- Lifts a spray gun's needle with control air at 5 to 8 bar; a spring pushes it back.
- Datum: its front face, distances rearward, valve shut.
- Cylinder: 17 mm H8, floor 0.5 mm in front; air enters by a slot that reaches 0.5 mm behind the datum. The seal must stay behind it.
- Seal: O-ring 14 × 1.5 mm.
- Needle: shank 2.02 mm across and 3.5 mm long, pressed in from the front up to a 2.5 mm shoulder.
- Spring: 12.3 mm outside, 9.3 mm inside; its far seat is at 11.3 mm, and it must be 10.3 mm long at rest.
- Rear stop: a ring from 12.7 to 16.35 mm across, at 4.6 mm; the stroke is 1 mm.
- Loads: air up to 178 N and the needle up to 80 N with the valve shut and 38 N with it open, both rearward; spring 80 to 94 N forward. Constant switching, greased, no paint, up to 80 °C. 1,000 a year.

It switches all day, so it should be light and wear well: aluminium 6061-T6, turned, reamed and milled, then hard anodised 25 µm thick. The needle's bore is plugged meanwhile: the layer would close it by about 0.025 mm and more than double the 0.02 mm press fit.

The stop and the stroke fix the length at 3.6 mm. Spring and seal don't fit behind each other in that, so they overlap: the spring sits in a ring-shaped pocket, 12.7 mm outside, inside the O-ring groove. The wall between them is 0.85 mm. The pocket's floor is 1 mm thick, which gives the spring its 10.3 mm.

The groove is 14.4 mm across and 2 mm wide, midway along the piston, and squeezes the O-ring by 13%; more would cost lifting force. The groove starts 0.3 mm behind the air slot.

A 5 mm hub stands in the pocket at full height, so the needle's whole shank is gripped. The outside is 16.9 mm, 0.05 mm a side clear of the cylinder.

The part in CadQuery (millimetres):

```python
"""Piston."""

import cadquery as cq

BREAK = 0.3
CYLINDER_D = 17
SHANK_D = 2
PISTON_D = 16.9
PISTON_L = 3.6
GROOVE_D, GROOVE_W, HUB_D, PISTON_FLOOR = 14.4, 2, 5, 1
SPRING_ROOM = 12.7


def ring(outside, bore, length, edge=0):
    """A plain turned ring, with its outer edges chamfered."""
    part = cq.Workplane("XY").circle(outside / 2).extrude(length)
    if edge:
        part = part.edges("%CIRCLE").chamfer(edge)
    return part.faces(">Z").workplane(origin=(0, 0, length)).hole(bore)


groove = (
    cq.Workplane("XY")
    .workplane(offset=PISTON_L / 2)
    .circle(CYLINDER_D)
    .circle(GROOVE_D / 2)
    .extrude(GROOVE_W / 2, both=True)
)
spring_room = (
    cq.Workplane("XY")
    .workplane(offset=PISTON_FLOOR)
    .circle(SPRING_ROOM / 2)
    .circle(HUB_D / 2)
    .extrude(PISTON_L)
)
piston = ring(PISTON_D, SHANK_D, PISTON_L, BREAK / 2).cut(groove).cut(spring_room)

result = piston
```
